Needed: 40 a year of a straight length of air bag, for an inflated arm whose outer cloth bears the load.

- It lies loose in a cloth tube of 149 mm bore. Near both ends reinforcing bands narrow that to 146.8 mm.
- At each end it is joined airtight to the next piece of bag. Those pieces have a bore of 146.1 mm and go over this one. Their edges face each other 376 mm apart, and each joint needs at least 10 mm of overlap.
- Air at 200 kPa, 230 at most. No leak along its length.
- It must pass its load to the cloth and not bear it.
- It is pulled into the finished cloth tube by hand, so it must be soft and slide in.

Left alone, a 0.3 mm film at 230 kPa would see 0.23 x 73 / 0.3 = 56 MPa, far too much for a soft bag. So the film must reach the cloth with little stretch. Plain weldable polyurethane film does that. At 146 mm outside it slides in freely, and under air it grows 2% to the 149 mm bore, where the cloth takes over.

The tube is a flat panel closed by a lengthwise lap. The lap is 10 mm wide and lies on the inside. The outer face therefore stays nearly smooth where the neighbouring pieces are welded over it; an outside lap would put a step under both ring welds.

The length is 400 mm, which gives 12 mm of overlap at each end. A cut panel and a weld need no mould.

CAD program (CadQuery, mm):

```python
"""Link bladder."""

import math
import cadquery as cq

TUBE_R = 75
LINKS = (750, 750, 550, 800, 900)  # axis to axis, the last to the tip
CLOTH = 0.5
FILM = 0.3  # plain polyurethane film without a scrim: it stretches 2% to lie on the sleeve, and so bears a hundredth of the air's load
PLY_GAP = 0.05
JOINT_R = TUBE_R - CLOTH - PLY_GAP  # the plies of a ring seam, from the outside in
CUFF_R = JOINT_R - CLOTH - PLY_GAP
BELLOWS_R = CUFF_R - CLOTH - PLY_GAP
BLADDER_R = BELLOWS_R - FILM - PLY_GAP
WELD_AT = 175
WELD_LAP = 10
JOGGLE = 30


def sin(angle):
    return math.sin(math.radians(angle))


def cos(angle):
    return math.cos(math.radians(angle))


def link_bladder(k):
    return BLADDER_R, FILM, LINKS[k] - WELD_AT - (WELD_AT if k < 4 else TUBE_R), -WELD_LAP


def beside(station, distance):
    """The point at a distance to the right of a station (x, y, heading)."""
    x, y, heading = station
    return x + distance * sin(heading), y - distance * cos(heading)


def folded(start, thickness, runs):
    """The section of a strip that leaves start to the left. Each run is a flat length, then a bend's angle (upward positive) and inner radius."""
    at = (*start, 180)
    legs = []
    for flat, angle, radius in runs:
        if flat:
            x, y, heading = at
            end = (x + flat * cos(heading), y + flat * sin(heading), heading)
            legs.append([at, end])
            at = end
        if angle:
            bend = math.copysign(radius + thickness / 2, angle)
            centre = beside(at, bend)
            turned = [at[2] - angle / 2, at[2] - angle]
            middle, end = [(*beside((*centre, heading), -bend), heading) for heading in turned]
            legs.append([at, middle, end])
            at = end

    # along one face of the strip, and back along the other
    section = cq.Workplane("XY").moveTo(*beside(legs[0][0], thickness / 2))
    for side, step in ((thickness / 2, 1), (-thickness / 2, -1)):
        for leg in legs[::step]:
            points = [beside(station, side) for station in leg[::step]]
            if len(points) == 3:
                section = section.threePointArc(*points[1:])
            else:
                section = section.lineTo(*points[1])
        if step == 1:
            section = section.lineTo(*beside(at, -thickness / 2))
    return section.close()


def ramp(drop, angle, thickness):
    """The flat between two opposite bends that set a strip off by drop, and their length together."""
    flat = (drop - 3 * thickness * (1 - cos(angle))) / sin(angle)
    return flat, 3 * thickness * sin(angle) + flat * cos(angle)


def lap_runs(radius, thickness, lap):
    """Once round the tube, up over the first edge, and on for the lap: outside if that is positive, else inside."""
    way, step = math.copysign(1, lap), thickness + PLY_GAP
    flat, climb = ramp(step, JOGGLE, thickness)
    short = math.degrees((climb + 2 * thickness) / radius)
    return [(0, 360 - short, radius - thickness), (thickness, short / 2 - way * JOGGLE, thickness), (flat, short / 2 + way * JOGGLE, thickness),
            (thickness, math.degrees(abs(lap) / radius), radius - thickness + way * step)]


def lapped(radius, thickness, length, lap):
    """A flat panel closed by a lengthwise lap on the -Y side, which is welded."""
    runs = lap_runs(radius, thickness, lap)
    return folded((0, thickness / 2 - radius), thickness, runs).extrude(length)


result = lapped(*link_bladder(0))
```
